Each side of a sewer crawler has a small driven wheel that touches only when the vehicle straddles a ledge. This is the wheel's hub; 400 are needed a year. Distances run inward from the axle's end face.

- The axle is 15 mm in diameter, with a 5 × 5 × 10 key centred 6.5 mm in. The key stands 2 mm out of the shaft.
- A 33 mm grit washer lies 12.1 mm in and turns with the wheel.
- A rubber tyre with a 70 mm bore is bonded on.
- A 78 mm cover disc lies on the outer face, flush with the axle's end. The axle's centre screw clamps it, and the disc must hold the hub.
- Torque is 10 N m in use and 20 N m if the wheel jams.
- Dirty water and grit all round.

I turn the hub from 6061-T6 bar: light, and quick to make on a lathe. It is 12 mm long, from flush with the axle's end to just short of the grit washer.

The tyre needs the whole length to bond to, but the metal between rim and bore does little. A ring pocket from the inner side leaves a 26 mm boss, a 2.5 mm rim and a 5 mm web at the outer face. Four M3 threads through the web, on a 29.5 mm radius, take the disc, which then sets the hub's place on the axle.

The key is the tight spot. Its straight flank is 5 mm long and 2 mm high. In use it presses 10 / 0.0075 / 10 = 133 MPa into the keyway, which is fine. A jam at 20 N m doubles that to about the alloy's yield and may bruise the keyway. I accept this for a wheel that seldom touches.

CAD program (build123d, mm):

```python
"""Middle hub. z runs outward along the axle from the crawler's centre plane; the axle's end face lies at z = 100."""

import math
from dataclasses import dataclass
from build123d import *

LEAD_IN = 0.5  # chamfer of bores and shaft ends
RING_LEAD = 0.8  # at 30 degrees, where an O-ring enters a bore
PITCH = {1.6: 0.35, 2: 0.4, 2.5: 0.45, 3: 0.5, 4: 0.7, 5: 0.8, 6: 1, 8: 1.25}  # ISO 261, coarse
KEYWAY = {4: (2.5, 1.8), 5: (3, 2.3)}  # DIN 6885: depth in the shaft and in the hub
AXLE_D = 15
MIDDLE_OUT = 100
TYRE_BORE_R = 35
DISC_OUT = 161
DISC_SCREW_R = 29.5
MIDDLE_HUB_IN = 88
HUB_BOSS_D = 26
MIDDLE_WEB = 5
DOWN = (0, 0, -1)


def polar(r, angle):
    return r * math.cos(math.radians(angle)), r * math.sin(math.radians(angle))


def circle_of(r, count, first=45):
    return [polar(r, first + 360 * k / count) for k in range(count)]


@dataclass(frozen=True)
class Hole:
    """A drilled, tapped, reamed, bored or flat plunged hole from at along way; head and sink give a counterbore, head alone a countersink; ring: an O-ring enters it."""

    kind: str
    at: tuple
    way: tuple
    d: float
    depth: float
    through: bool = False
    pitch: float = 0
    head: float = 0
    sink: float = 0
    ring: bool = False

    @property
    def lead(self):
        """Chamfer of the mouth."""
        return RING_LEAD if self.ring else {"bore": LEAD_IN, "ream": 0.3 * (self.d > 2)}.get(self.kind, 0)

    @property
    def pilot(self):
        """Diameter and depth of the drill."""
        if self.kind == "tap":
            return round(self.d - self.pitch + 0.01, 1), self.depth + 1.6 * self.pitch
        return (round(self.d - 0.2, 1) if self.d < 13 else round(self.d) - 0.5, self.depth + 1) if self.kind == "ream" else (self.d, self.depth)


def tapped(d, depth, way, points, through=False, pitch=None):
    return [Hole("tap", p, way, d, depth, through, pitch or PITCH[d]) for p in points]


MIDDLE_HUB_HOLES = tapped(3, MIDDLE_WEB, DOWN, [(x, y, MIDDLE_OUT) for x, y in circle_of(DISC_SCREW_R, 4)], True)


def outline(*points):
    """A face through (u, v) or (u, v, size): a positive size rounds that corner, a negative one chamfers it."""
    spots, runs = [Vector(*p[:2]) for p in points], []
    for k, point in enumerate(points):
        here, size = spots[k], point[2] if len(point) > 2 else 0
        back, on = (spots[k - 1] - here).normalized(), (spots[(k + 1) % len(spots)] - here).normalized()
        half = math.radians(back.get_angle(on)) / 2
        reach = size / math.tan(half) if size > 0 else -size
        crown = [here + (back + on).normalized() * (size / math.sin(half) - size)] if size > 0 else []
        runs.append([here + back * reach, *crown, here + on * reach])
    edges = []
    for run, following in zip(runs, runs[1:] + runs[:1]):
        if len(run) == 3:
            edges.append(Edge.make_three_point_arc(*run))
        edges += [Edge.make_line(a, b) for a, b in ([] if len(run) == 3 else [run]) + [(run[-1], following[0])] if (a - b).length > 1e-6]
    face = Face(Wire(edges))
    return face if face.normal_at().Z > 0 else -face


def section(*points):
    """The half section (radius, z) of a turned piece."""
    return Plane.XZ * outline(*points)


def hole_section(h):
    r, (drill, deep) = h.d / 2, h.pilot
    if h.head and h.kind == "tap":
        mouth = [(h.head / 2 + 0.3, 0), (h.head / 2, 0.3), (h.head / 2, h.sink), (r, h.sink)]
    elif h.head:
        mouth = [(h.head / 2, 0), (h.head / 2, h.sink), (r, h.sink)] if h.sink else [(h.head / 2, 0), (r, h.head / 2 - r)]
    else:
        mouth = [(r + h.lead, 0), (r, h.lead * (math.sqrt(3) if h.ring else 1))] if h.lead else [(r, 0)]
    if h.through or h.kind in ("bore", "plunge"):
        return [(0, 0), *mouth, (r, h.depth + h.through), (0, h.depth + h.through)]
    step = [(r, h.depth), (drill / 2, h.depth)] if drill < h.d else []
    return [(0, 0), *mouth, *step, (drill / 2, deep), (0, deep + drill / 2 * math.tan(math.radians(20)))]


def hole_solid(h):
    return Solid.revolve(section(*hole_section(h)), 360, Axis.Z).moved(Location(Plane(h.at, z_dir=h.way)))


def cut(holes):
    for kind in ("bore", "plunge", "drill", "ream", "tap"):
        if some := [hole_solid(h) for h in holes if h.kind == kind]:
            add(some, mode=Mode.SUBTRACT)


def cut_hub_keyway(d, width, count=1):
    """On the +x side, and with a count of 2 a second one opposite."""
    Box(count * (d / 2 + KEYWAY[width][1]), width, 4 * DISC_OUT, align=(Align.MIN if count == 1 else Align.CENTER, Align.CENTER, Align.CENTER), mode=Mode.SUBTRACT)


bore, boss, rim, web = AXLE_D / 2 + 0.01, HUB_BOSS_D / 2, TYRE_BORE_R - 2.5, MIDDLE_OUT - MIDDLE_WEB
with BuildPart() as hub:
    revolve(section(
        (bore, MIDDLE_HUB_IN, -LEAD_IN), (boss, MIDDLE_HUB_IN), (boss, web), (rim, web), (rim, MIDDLE_HUB_IN), (TYRE_BORE_R, MIDDLE_HUB_IN, -LEAD_IN),
        (TYRE_BORE_R, MIDDLE_OUT), (bore, MIDDLE_OUT)), Axis.Z)
    cut_hub_keyway(AXLE_D, 5)
    cut(MIDDLE_HUB_HOLES)

result = hub.part
```
